- This is the server's half of a blind-mating vapour coupling. It houses a sprung poppet that shuts when the server is withdrawn.
- Datum: outer face of the server's rear wall, lengths counted outward.
- Wall port: M33 x 1.5, with a mouth 34.25 mm wide and 3 mm deep for an O-ring of 2.2 mm cord.
- Poppet: skirt 26.9 mm in diameter; head 19.9 mm in diameter and 18 mm long, with a ring of 1.5 mm cord centred 2.5 mm behind its face. It moves 12 mm. When shut, its face is at 38 mm, flush with the plug's end.
- Rack socket: mouth at 20 mm, bore 32.2 mm, seal ring at 23.5 mm. Its sprung sleeve bears on the plug's end face.
- Loads: 64 to 110 N from the poppet's spring; 0.5 bar.
- Flow: 3.2 l/s of vapour.
- Number: 2,000 a year.

All the working surfaces are round and share one axis, so the plug is turned from 45 mm hexagon bar in stainless 304. The bar's own flats, left 8 mm long, take the spanner and stay well short of the socket's mouth.

Outside, a 32 mm nose runs to 38 mm. Its last 3 mm taper to 29 mm to find the socket. Between thread and hexagon a 30.7 mm neck holds the O-ring, squeezed about 19% in the wall's mouth.

Inside, a 27 mm bore guides the poppet's skirt and ends in a step at 20 mm. The step stops the skirt just as the 18 mm head comes flush. Beyond it the bore is 25 mm, which leaves 180 mm² around the head for vapour. The last 5 mm narrow to 20 mm and form the sealing land. A 30 degree lead from 22 mm brings the poppet's ring into this land without cutting it.

The thinnest wall, at the neck, is 1.85 mm.

CAD program (CadQuery, mm):

```python
"""Vapour plug."""

import cadquery as cq
import math

VAPOUR = dict(y=396, thread=33, nose=32, seat=20, guide=27, hex=45, socket_hex=46, bore=15, port=10, spring=23.5)
TAIL = 10
NECK = 3
NECK_UNDER = 2.3
HEX_L = 8
NOSE_END = 38
SEAT_L = 5
STEP = 20
SEAT_LEAD = (2, 1.73)  # a 30 degree way in for the poppet's ring
DRILL_POINT = 0.3  # length of a 118 degree point, in diameters


def turned(profile):
    """A body of revolution about z, from (diameter, z) corners."""
    return (
        cq.Workplane("XZ")
        .polyline([(d / 2, z) for d, z in profile])
        .close()
        .revolve(360, (0, 0, 0), (0, 1, 0))
    )


def tail(thread):
    """Outline of a port's male thread and neck, from its tip up to the shoulder at z = 0."""
    neck = thread - NECK_UNDER
    return [(thread - 2, -TAIL), (thread, 1 - TAIL), (thread, -NECK), (neck, -NECK), (neck, 0)]


def hexagon(across_flats, length=HEX_L):
    """Outline of a hexagon with its corners turned off."""
    over = across_flats * 2 / math.sqrt(3) + 0.2
    return [(across_flats - 1, 0), (over, 1.5), (over, length - 1.5), (across_flats - 1, length)]


def plug_outside(size):
    return tail(size["thread"]) + hexagon(size["hex"]) + [(size["nose"], HEX_L), (size["nose"], NOSE_END - 3), (size["nose"] - 3, NOSE_END)]


def plug_inside(size):
    gallery, lead_d, lead_at = size["guide"] - 2, size["seat"] + SEAT_LEAD[0], NOSE_END - SEAT_L - SEAT_LEAD[1]
    return [(size["seat"], NOSE_END), (size["seat"], NOSE_END - SEAT_L), (lead_d, lead_at), (gallery, lead_at - DRILL_POINT * (gallery - lead_d)),
            (gallery, STEP), (size["guide"], STEP), (size["guide"], -TAIL)]


profile = plug_outside(VAPOUR) + plug_inside(VAPOUR)
across_flats = VAPOUR["hex"]

flats = (
    cq.Workplane("XY")
    .polygon(6, across_flats * 2 / math.sqrt(3))
    .extrude(NOSE_END, both=True)
)

result = turned(profile).intersect(flats)
```
